Inside an open heater case, a flat heating cable is crimped to a round supply lead. The joint is live at 230 V and needs a sealed cover that is filled with potting compound.

Positions run along the axis from the heating cable's cut end, positive towards the lead.

- Plug on the heating cable: rubber, 15.5 mm diameter, from -20 to 0
- Crimps: three, together 9.6 mm across, from 2 to 22; beyond them the cores gather into the lead
- Lead: 9 mm diameter, leaves along the axis
- Fitting: the part waits on the lead, is filled, then slides over crimps and plug
- Clip: closes to 18 mm diameter, 12 mm wide, centred at -10; it holds the joint to the back sheet
- Room: 23 mm between back sheet and front sheet
- Sealing: IP66
- Heating cable: up to 190 °C
- Pull on the lead is taken elsewhere
- 1,000 a year

This cover has to stretch over a plug at one end and a lead at the other, stay tight when hot, and hold potting in between. Silicone does that, and compression moulding gives it in one piece.

The mouth has a 15 mm bore, 0.5 mm under the plug, and grips it over 20 mm. The neck has an 8.5 mm bore, again 0.5 mm tight, and grips the lead over 10 mm. Between them lies a 40 mm chamber. The crimps end at 22 mm, which leaves 18 mm for the cores to come together.

The wall is 2 mm round the chamber, so the outside is 19 mm. The clip closes to 18 mm and presses the boot onto the plug. In the 23 mm space, 4 mm of air remains.

The bore only narrows away from the mouth, so the mould's core pulls straight out. The outside tapers to 12.5 mm at the neck.

The model, in build123d:

```python
"""Splice boot. It waits on the cold lead, and slides mouth first over the crimps and the plug."""

from build123d import *

BOOT_D = 19
BOOT_WALL = 2
BOOT_GRIP = 20
BOOT_ROOM = 40
BOOT_NOSE = 14
BOOT_TIGHT = 1  # the boot is stretched on: its neck is half of this under the lead
LEAD_D = 9


def turned(profile, af=None):
    """A profile of (diameter, z) revolved; with af, it is turned from hexagon bar."""
    with BuildPart() as piece:
        with BuildSketch(Plane.XZ):
            with BuildLine():
                Polyline(*[(d / 2, z) for d, z in profile], close=True)
            make_face()
        revolve(axis=Axis.Z)
        if af:
            with BuildSketch():
                RegularPolygon(af / 2, 6, major_radius=False)
            extrude(amount=100, both=True, mode=Mode.INTERSECT)
    return piece.part


room, neck, top = BOOT_D - 2 * BOOT_WALL, LEAD_D - BOOT_TIGHT / 2, BOOT_ROOM + BOOT_NOSE

result = turned([(room, -BOOT_GRIP), (BOOT_D, -BOOT_GRIP), (BOOT_D, BOOT_ROOM), (neck + 2 * BOOT_WALL, top), (neck, top),
               (neck, BOOT_ROOM + 2 * BOOT_WALL), (room, BOOT_ROOM)])
```
